A long link joins the crank at a robot's shoulder to the lever on its elbow, and so holds the forearm up.
- Pivots: 1190 mm apart, parallel.
- Each pivot: a pin carrying two tapered roller bearings, 60 × 95 × 23, with outer faces 56 mm apart, and a 70 × 95 × 10 lip seal outside each. They need grease at service.
- Forks at both ends: slots 86 mm wide, centred on the link. At the crank, a web stands 83 mm from the pin's axis.
- Bar: six raised bosses on one side, tapped M8 and 16 mm deep, on the centreline at 490, 623, 758, 817, 953 and 1012 mm from the crank's pivot.
- Load: 90 kN pull at full stretch, at rest, and about 156 kN at the drive's peak; take the same as push.
- Any slack shows at the tool.
- Quantity: 150 a year, painted, in foundry dust.

Ductile iron, cast flat with a core in each eye, gives eyes and bar in one piece. The bearing seats are then honed in line from both sides.

The eyes are Ø150 and 80 mm wide, which leaves 3 mm to each fork cheek and about 7 mm to the crank's web. Each seat is 35 mm deep, for a bearing and its seal. A 10 mm rib between the two seats gives both outer rings a shoulder, so the pair can be preloaded and has no slack. The rings are pressed in with 0.05 mm. A drilling between them, closed by a plug, takes the grease.

The bar is 58 mm thick and 54 mm wide at its waist, about 3,100 mm². 90 kN makes 29 MPa there, and 32 MPa where the nearest tapped hole goes through; the drive's peak of 156 kN makes 50 and 56 MPa. As a strut it would buckle only near 900 kN, so stiffness sets the section more than strength. It widens toward both eyes in one long curve.

The model, in build123d:

```python
"""Parallel link. z = 0 is the crank's pivot and z = 1190 the elbow's; the pins lie along y."""

import math
from collections import namedtuple
from functools import cache
from build123d import *

ARM_LENGTH = 1190
STOCK = 3
DRAFT = 1.3
PITCHES = {3: 0.5, 4: 0.7, 5: 0.8, 6: 1, 8: 1.25, 10: 1.5, 12: 1.75, 16: 2, 20: 2.5}
PLUG = (10, 1, 8)
GREASE_WAY = 5
LINK_EYE, LINK_WIDTH, LINK_T, LINK_BOSSES = 75, 80, 58, (490, 623, 758, 817, 953, 1012)
X = Vector(1, 0, 0)
Y = Vector(0, 1, 0)
Z = Vector(0, 0, 1)
BEARINGS = {"6205": (25, 52, 15), "6207": (35, 72, 17), "6208": (40, 80, 18), "3205": (25, 52, 20.6), "32012": (60, 95, 23), "32016": (80, 125, 29), "NU2217": (85, 150, 36)}
RACE_GRIP = {"6205": 0.04, "6207": 0.05, "6208": 0.05, "3205": 0.025, "32012": 0.05, "32016": 0.05, "NU2217": 0.05}  # interference of the outer rings; the link has the 32012
RACE_SEATS = {size: race - RACE_GRIP[size] for size, (_, race, _) in BEARINGS.items()}


def unit(angle):
    return Vector(math.cos(math.radians(angle)), math.sin(math.radians(angle)))


def on(at, up):
    """The plane at a point whose z is up."""
    return Plane(at, x_dir=Y if abs(up.X) > 0.5 else X, z_dir=up)


def across(axis, level):
    """The sketch plane across an axis: (y, z) across X, (x, z) across Y, (x, y) across Z."""
    return {"X": Plane.YZ.offset(level), "Y": Plane.XZ.offset(-level), "Z": Plane.XY.offset(level)}[axis]


def corners(points):
    """A polygon's corners (x, y, radius) as the circles that round them; a hollow corner's radius is negative."""
    if sum(a[0] * b[1] - b[0] * a[1] for a, b in zip(points, points[1:] + points[:1])) < 0:
        points = points[::-1]
    circles = []
    for before, here, after in zip(points[-1:] + points[:-1], points, points[1:] + points[:1]):
        p = Vector(here[:2])
        come, go = (p - Vector(before[:2])).normalized(), (Vector(after[:2]) - p).normalized()
        r = math.copysign(here[2], come.cross(go).Z)
        centre = p + Z.cross(come + go) * (r / (1 + come.dot(go)))
        circles.append((centre.X, centre.Y, r))
    return circles


def oblong(x0, x1, y0, y1, r):
    return corners([(x0, y0, r), (x1, y0, r), (x1, y1, r), (x0, y1, r)])


def belt(circles, inset=0):
    """The outline that runs anticlockwise round circles (x, y, radius), moved in by inset."""
    wheels = [(Vector(x, y), r - inset) for x, y, r in circles]
    if len(wheels) == 1:
        return Wire.make_circle(wheels[0][1], Plane(wheels[0][0]))
    pairs = list(zip(wheels, wheels[1:] + wheels[:1]))
    normals = [math.degrees(math.atan2((b - a).Y, (b - a).X) + math.asin((r - s) / (b - a).length)) - 90 for (a, r), (b, s) in pairs]
    edges = []
    for ((a, r), (b, s)), come, go in zip(pairs, normals[-1:] + normals[:-1], normals):
        turn = (go - come) % 360 if r > 0 else -((come - go) % 360)
        edges.append(Edge.make_three_point_arc(a + unit(come) * r, a + unit(come + turn / 2) * r, a + unit(go) * r))
        edges.append(Edge.make_line(a + unit(go) * r, b + unit(go) * s))
    return Wire(edges)


def slab(circles, axis, root, tip, edge=0, draft=DRAFT, inset=0, both=False):
    """An outline drawn along an axis. It has its size at the tip, whose edge is rounded, and widens by the draft toward the root."""
    grow = abs(tip - root) * math.tan(math.radians(draft))
    ends = [across(axis, root) * belt(circles, inset - grow), across(axis, tip) * belt(circles, inset)]
    solid = Solid.make_loft(ends, ruled=True) if draft else Solid.extrude(Face(ends[0]), ends[1].center() - ends[0].center())
    rims = [e for e in solid.edges() for v in ([root, tip] if both else [tip]) if all(abs(getattr(e @ t, axis) - v) < 1e-4 for t in (0, 0.5, 1))]
    return solid.fillet(edge, rims) if edge else solid


def prism(circles, axis, start, end, edge=0, inset=0):
    return slab(circles, axis, start, end, edge, 0, inset, both=True)


def parted(circles, axis, start, parting, end, edge=0):
    """A slab that is drafted both ways from the mould's parting."""
    reach = max(parting - start, end - parting)
    halves = [slab(circles, axis, parting, v, edge, inset=(abs(v - parting) - reach) * math.tan(math.radians(DRAFT))) for v in (start, end)]
    return halves[0].fuse(halves[1])


def rod(at, up, d, length, tip=None):
    return Solid.make_cylinder(d / 2, length, on(at, up)) if tip is None else Solid.make_cone(d / 2, tip / 2, length, on(at, up))


def spun(profile, at=(0, 0, 0), up=Z):
    """A solid of revolution from corners (radius, height) or (radius, height, fillet)."""
    face = Face(Wire.make_polygon([(p[0], 0, p[1]) for p in profile]))
    for r, z, fillet_r in (p for p in profile if len(p) > 2):
        face = face.fillet_2d(fillet_r, [face.vertices().sort_by_distance((r, 0, z))[0]])
    return on(at, up) * Solid.revolve(face, 360, Axis.Z)


def annulus(bore, outer, z0, z1):
    return [(bore / 2, z0), (outer / 2, z0), (outer / 2, z1), (bore / 2, z1)]


Seat = namedtuple("Seat", "at up d depth lead honed", defaults=[1, False])  # a bore with a flat floor and a lead-in
Facing = namedtuple("Facing", "at up d inner", defaults=[0])  # a round face, cleared of its stock
Flat = namedtuple("Flat", "at up length width")  # an oblong face, cleared of its stock
Notches = namedtuple("Notches", "at up bolts width depth length", defaults=[30])  # slots from a ring of holes out through the rim
Groove = namedtuple("Groove", "at up d width depth")  # in a face, for an O-ring or a winding
Neck = namedtuple("Neck", "z d width depth")  # a groove round a pin of that diameter, for a set screw's tip
Holes = namedtuple("Holes", "spots up d depth kind thread pitch lead", defaults=["drill", 0, 0, 0])


def tapped(spots, up, size, thread, depth=None, pitch=None):
    pitch = pitch or PITCHES[size]
    return Holes(spots, up, size, depth or thread + 3 * pitch, "tap", thread, pitch)


def plugged(spots, up, depth):
    """A grease way that a plug closes."""
    return tapped(spots, up, PLUG[0], PLUG[2] + 6, depth, PLUG[1])


def greased(spots, up, depth):
    """A narrow way into a bearing's room, with a plug whose place a nipple takes at service."""
    return [plugged(spots, up, PLUG[2] + 9), Holes(spots, up, GREASE_WAY, depth)]


def tap_drill(holes):
    return math.ceil(round((holes.d - holes.pitch) * 10, 3) - 0.5) / 10


def chips(cut):
    """What a machined feature takes away."""
    if isinstance(cut, Facing):
        return [spun([(cut.inner / 2, 0), (cut.d / 2, 0), (cut.d / 2, 2 * STOCK), (cut.inner / 2, 2 * STOCK)], cut.at, cut.up)]
    if isinstance(cut, Flat):
        return [on(cut.at, cut.up) * prism(oblong(-cut.length / 2, cut.length / 2, -cut.width / 2, cut.width / 2, 10), "Z", 0, 2 * STOCK)]
    if isinstance(cut, Seat):
        r = cut.d / 2
        mouth = [(r, -cut.lead), (r + cut.lead, 0)] if cut.lead else [(r, 0)]
        return [spun([(0, -cut.depth), (r, -cut.depth), *mouth, (0, 0)], cut.at, cut.up)]
    if isinstance(cut, Groove):
        return [spun(annulus(cut.d - cut.width, cut.d + cut.width, -cut.depth, 0), cut.at, cut.up)]
    if isinstance(cut, Neck):
        return [spun(annulus(cut.d - 2 * cut.depth, cut.d + 2, cut.z - cut.width / 2, cut.z + cut.width / 2))]
    if isinstance(cut, Notches):
        slot = prism([(cut.bolts.r, 0, cut.width / 2), (cut.bolts.r + cut.length, 0, cut.width / 2)], "Z", -cut.depth, STOCK)
        return [on(cut.at, cut.up) * Rot(0, 0, (k + 0.5) * 360 / cut.bolts.count) * slot for k in range(cut.bolts.count)]
    r = cut.d / 2
    core = tap_drill(cut) / 2 if cut.kind == "tap" else r
    point = 0 if cut.kind == "flat" else core * math.tan(math.radians(31))
    step = [(core, -cut.thread), (r, -cut.thread)] if cut.kind == "tap" else []
    mouth = [(r, -cut.lead), (r + cut.lead + STOCK, STOCK)] if cut.lead else [(r, STOCK)]
    hole = spun([(0, -cut.depth - point), (core, -cut.depth), *step, *mouth, (0, STOCK)])
    return [on(spot, cut.up) * hole for spot in cut.spots]


def machine(cuts):
    """Takes the features off the piece that is being built."""
    for cut in cuts:
        add(chips(cut), mode=Mode.SUBTRACT, clean=False)


def pad(at, up, length, width, height, angle=0):
    """A small raised pad with round ends; at is the middle of its top."""
    ends = [((length - width) / 2, 0, width / 2), ((width - length) / 2, 0, width / 2)] if length > width else [(0, 0, width / 2)]
    return on(at, up) * Rot(0, 0, angle) * slab(ends, "Z", -height, 0, 2, draft=10)


def casting(outside, room, cuts):
    """A cored casting with its machined features."""
    with BuildPart() as piece:
        add(outside)
        if room:
            add(room, mode=Mode.SUBTRACT)
        for features in cuts.values():
            machine(features)
    return piece.part


LINK_ENDS = (0, ARM_LENGTH)
LINK_SEAT = BEARINGS["32012"][2] + 12


def link_cuts(side):
    return [cut for z in LINK_ENDS for cut in (Facing((0, side * LINK_WIDTH / 2, z), Y * side, 2 * LINK_EYE + 10, 70),
                                               Seat((0, side * LINK_WIDTH / 2, z), Y * side, RACE_SEATS["32012"], LINK_SEAT, honed=True))]


LINK_GREASE = [Vector(LINK_EYE, 0, z) for z in LINK_ENDS]  # between each pair of bearings
LINK_CUTS = {"near": link_cuts(-1), "far": link_cuts(1),
             "holes": [tapped([(0, -LINK_T / 2 - 7, z) for z in LINK_BOSSES], -Y, 8, 16, LINK_T + 10), *greased(LINK_GREASE, X, 38)]}


@cache
def link_outside():
    with BuildPart() as link:
        add(parted([(0, 0, 36), (7027, 390, -7000), (0, ARM_LENGTH, 69), (-7027, 390, -7000)], "Y", -LINK_T / 2, 0, LINK_T / 2, 8))
        add([parted([(0, z, LINK_EYE)], "Y", -LINK_WIDTH / 2 - STOCK, 0, LINK_WIDTH / 2 + STOCK) for z in LINK_ENDS])
        add([pad((0, -LINK_T / 2 - 7, z), -Y, 28, 28, 12) for z in LINK_BOSSES])
    return link.part


@cache
def link_room():
    with BuildPart() as room:
        add([rod((0, -60, z), Y, 82, 120) for z in LINK_ENDS])
    return room.part


@cache
def make_parallel_link():
    return casting(link_outside(), link_room(), LINK_CUTS)


result = make_parallel_link()
```
